We need a bearing for each side of a lid hinge, 2,000 a year. The lid turns 25 degrees on a fixed 10 mm stainless shaft, about 7,500 times in its life, and nobody will oil it.

The lid's arm is 1.5 mm steel sheet with a reamed 13 mm hole. Take its outer face as zero. The chassis side stands 38.5 mm further out, and the bearing must also keep the arm at that distance. About 0.3 mm of end play a side is welcome; another part centres the lid when it shuts. The space inside the arm is free.

The bearing is fitted from outside, before the shaft goes in, and must not fall out or turn in the arm. The worst load is 200 N across the shaft, when someone tugs at the open lid. Ethanol wipes may reach it.

Acetal runs dry on stainless steel and is springy enough to snap into the arm, so bearing, spacer and fastening become one piece. At 2,000 a year I turn it: bore, barb and groove come from one chucking, without a mould.

The bore is 10.2 mm, 0.2 mm over the shaft. The body is 16 mm across and 38.2 mm long, which fills the space to the chassis but for 0.3 mm.

The nose tapers from 12.6 to 13.6 mm, so it enters the 13 mm hole and then springs out behind the sheet. Behind this barb a neck of 13.09 mm is tight in the hole. The bush therefore stays still in the thin sheet and turns on the shaft, where the surface is long and smooth. The neck is 1.7 mm long, so that the barb clears 1.5 mm of steel.

On the neck, 200 N / (13 x 1.5 mm) gives 10 MPa, which acetal bears easily for a moment's tug.

CAD program (build123d, mm):

```python
"""Pivot bush. Its barb snaps through the lid's arm and its neck is tight there; its body spaces the arm from the chassis."""

from build123d import *

SHEET = 1.5
SIDE = 150
PIVOT_D = 10
ARM = 110
BUSH_HOLE, BUSH_NECK, BUSH_GRIP = 13, 13.09, SHEET + 0.2
BUSH_BORE, BUSH_NOSE, BUSH_L = PIVOT_D + 0.2, 4, SIDE - SHEET - ARM - 0.3
XZ = Plane.XZ
CUT = Mode.SUBTRACT


def turned(*profile, mode=Mode.ADD):
    """Revolves a profile of (radius, z) about z."""
    with BuildSketch(XZ) as section:
        Polygon(*profile, align=None)
    return revolve(section.sketch, Axis.Z, mode=mode)


def rod(d, start, end, mode=Mode.ADD):
    with Locations((0, 0, (start + end) / 2)):
        Cylinder(d / 2, abs(end - start), mode=mode)


BUSH_OUTSIDE = [(6.3, -BUSH_NOSE), (6.8, -2), (6.8, 0), (8, 0), (8, BUSH_L)]


def ring(bore, d, length):
    with BuildPart() as part:
        rod(d, 0, length)
        if bore:
            rod(bore, 0, length, CUT)
    return part.part


with BuildPart() as bush:
    turned(*BUSH_OUTSIDE, (BUSH_BORE / 2, BUSH_L), (BUSH_BORE / 2, -BUSH_NOSE))
    with Locations((0, 0, -BUSH_GRIP)):
        add(ring(BUSH_NECK, BUSH_HOLE + 2, BUSH_GRIP), mode=CUT)

result = bush.part
```
